- Takes the point of a kebab skewer and turns it. The hub is driven by a gear and runs in the hot wall of a gear case.
- Datum: the hub's axis, with z toward the fire from the case's front face.
- Gear: blind 13.5 mm bore, floor at z = 4, rear face at z = 11. Torque up to 490 N mm if a skewer jams.
- Wall: stainless steel, 12.3 mm hole from z = 12.8 to 14.8. No oil survives there.
- Skewer: blade 40 mm long, 3.5 to 7 mm wide, 1.5 to 2 mm thick, pushed in by hand from the fire side. It slopes down to its point by 3 to 6 degrees, and the point rests on the bore's floor.
- A stuck skewer is pulled out with 30 N.
- Fat runs down the skewer and must find its way out again.
- 4 rpm, outdoors.
- 200,000 a year.

Brass runs dry on stainless without galling, so the hub is C260, cold formed from wire, with the throat broached and the seat knurled. The number needed pays for those tools.

The knurl is 0.08 mm over the gear's bore and is pressed in. A 15.5 mm shoulder seats on the gear and stops 0.2 mm short of the wall, so a tug goes straight into the wall and not through the press fit. The journal is 12 mm, with 0.3 mm of play.

The throat's flats are 3 mm apart, because a 2 mm blade at 6 degrees needs 2.6 mm. Behind them an 8 mm round chamber lets the point drop, and it drains back through the throat as the hub turns. A funnel 9.5 mm wide at the mouth leads the point in.

The price is free turn: with a blade 5 mm wide, 24 degrees if it is 2 mm thick and 37 if it is 1.5 mm. The widest and thickest blade has 17 degrees, the narrowest and thinnest 58.

The model, in CadQuery:

```python
"""Socket hub. Brass, which runs dry in the hot stainless wall without galling."""

import cadquery as cq

T = 0.8
SPACER_L = 12
WALL_Y = T + SPACER_L
HUB_D = 12
HUB_CHAMFER = 0.6
BORE_D = 8
END_FLOAT = 0.4
GEAR_Z = 6
GEAR_T = 5
SEAT_D = 13.5
SEAT_GRIP = 0.08
SEAT_Z = 4.5
THRUST_D, THRUST_END, HUB_IN = 15.5, WALL_Y - END_FLOAT / 2, 26
THROAT_AF, THROAT_Z = 3, 19
FUNNEL = [(THROAT_AF / 2 - 0.05, 22), (4.75, HUB_IN)]  # leads the point in
KNURL_R, GEAR_END = (SEAT_D + SEAT_GRIP) / 2, GEAR_Z + GEAR_T
HUB_OUTLINE = [(BORE_D / 2, THROAT_Z), (BORE_D / 2, SEAT_Z), (KNURL_R - HUB_CHAMFER, SEAT_Z), (KNURL_R, SEAT_Z + HUB_CHAMFER),
               (KNURL_R, GEAR_END), (THRUST_D / 2, GEAR_END), (THRUST_D / 2, THRUST_END), (HUB_D / 2, THRUST_END),
               (HUB_D / 2, HUB_IN - HUB_CHAMFER), (HUB_D / 2 - HUB_CHAMFER, HUB_IN)]


def double_d(diameter, across_flats):
    return cq.Sketch().circle(diameter / 2).rect(2 * diameter, across_flats, mode="i")


throat = (
    cq.Workplane("XY", origin=(0, 0, THROAT_Z))
    .placeSketch(double_d(BORE_D, THROAT_AF))
    .extrude(HUB_IN - THROAT_Z)
)

hub = (
    cq.Workplane("XZ")
    .polyline([*HUB_OUTLINE, *FUNNEL[::-1], (FUNNEL[0][0], THROAT_Z)])
    .close()
    .revolve(360, (0, 0, 0), (0, 1, 0))
    .cut(throat)
)

result = hub
```
